When a coffin's handle is pushed in, its two arms stick through the side wall into the space for the body. Each needs a housing, so that bedding can't foul it. There are twelve per coffin, 1,800 a year.

Take the floor as zero height and the wall's inner face as zero depth. The arm is 70 mm wide and 14 mm thick, centred 49 mm up, and ends 38 mm in. A 6 mm peg stands out 10 mm from each of its edges, 27 mm in. The arm can wander 2.5 mm to either side.

The housing stands beside a mattress, so keep it within 50 mm of the wall and 75 mm of the floor, with nothing sharp. Lifting the handle also tries to roll the wall's lower rail over the floor, by about 16 Nm at each arm. Help against that is welcome.

A solid pine block does both jobs: it closes the arm in and props the wall. I saw it from strip, 114 × 44 × 65 mm, and rout one pocket from the wall side.

Over the pegs the arm measures 90 mm, and 95 mm with its wander. The pocket is therefore 98 mm wide. It is 17 mm high, which leaves 1.5 mm above and below the arm, and 39 mm deep, so the arm stops 1 mm short of the back. Around it remain 8 mm at the sides, 7.5 mm above and 5 mm behind.

The block reaches down to the floor and is glued to both faces, with about 5,800 mm² on the wall and 5,000 mm² on the floor. That makes it a bracket against the rolling. The inward edges at the top and sides have 4 mm chamfers. So do the two top edges that run from the wall inward, one at each end of the block: left square, they would miss "nothing sharp" beside the bedding. The block stays unoiled for the glue.

CAD program (FreeCAD, mm):

```python
"""Arm cover. It stands on the floor (z = 0) with its pocket against the rail (y = 0)."""

import FreeCAD as App
import Part
from FreeCAD import Vector

CLEAT_T = 12
FLOOR_T = 15
HANDLE_Z = 76
STROKE = 38
ARM_W = 70
ARM_T = 14
RACK_PLAY = 5
STOP_OUT = 10
COVER_L, COVER_T, COVER_H, COVER_CHAMFER = 114, 44, 65, 4  # it stands beside the mattress, and braces the rail on the floor
PLAY = 1
FLOOR_TOP = CLEAT_T + FLOOR_T
STOP_ROOM = ARM_W + 2 * STOP_OUT + RACK_PLAY + 3 * PLAY
POCKET = (STOP_ROOM, ARM_T + 3 * PLAY)  # in a cover

piece = Part.makeBox(COVER_L, COVER_T, COVER_H, Vector(-COVER_L / 2, 0, 0))
edges = [e for e in piece.Edges if e.CenterOfMass.y > 0.01 and e.CenterOfMass.z > 0.01]  # all but those on the wall and the floor
piece = piece.makeChamfer(COVER_CHAMFER, edges)

z = HANDLE_Z - FLOOR_TOP
r = POCKET[1] / 2
x = POCKET[0] / 2 - r  # centre of the round ends
outline = Part.Wire([
    Part.LineSegment(Vector(-x, 0, z - r), Vector(x, 0, z - r)).toShape(),
    Part.Arc(Vector(x, 0, z - r), Vector(x + r, 0, z), Vector(x, 0, z + r)).toShape(),
    Part.LineSegment(Vector(x, 0, z + r), Vector(-x, 0, z + r)).toShape(),
    Part.Arc(Vector(-x, 0, z + r), Vector(-x - r, 0, z), Vector(-x, 0, z - r)).toShape(),
])
pocket = Part.Face(outline).extrude(Vector(0, STROKE + PLAY, 0))

result = piece.cut(pocket)
Part.show(result)
```
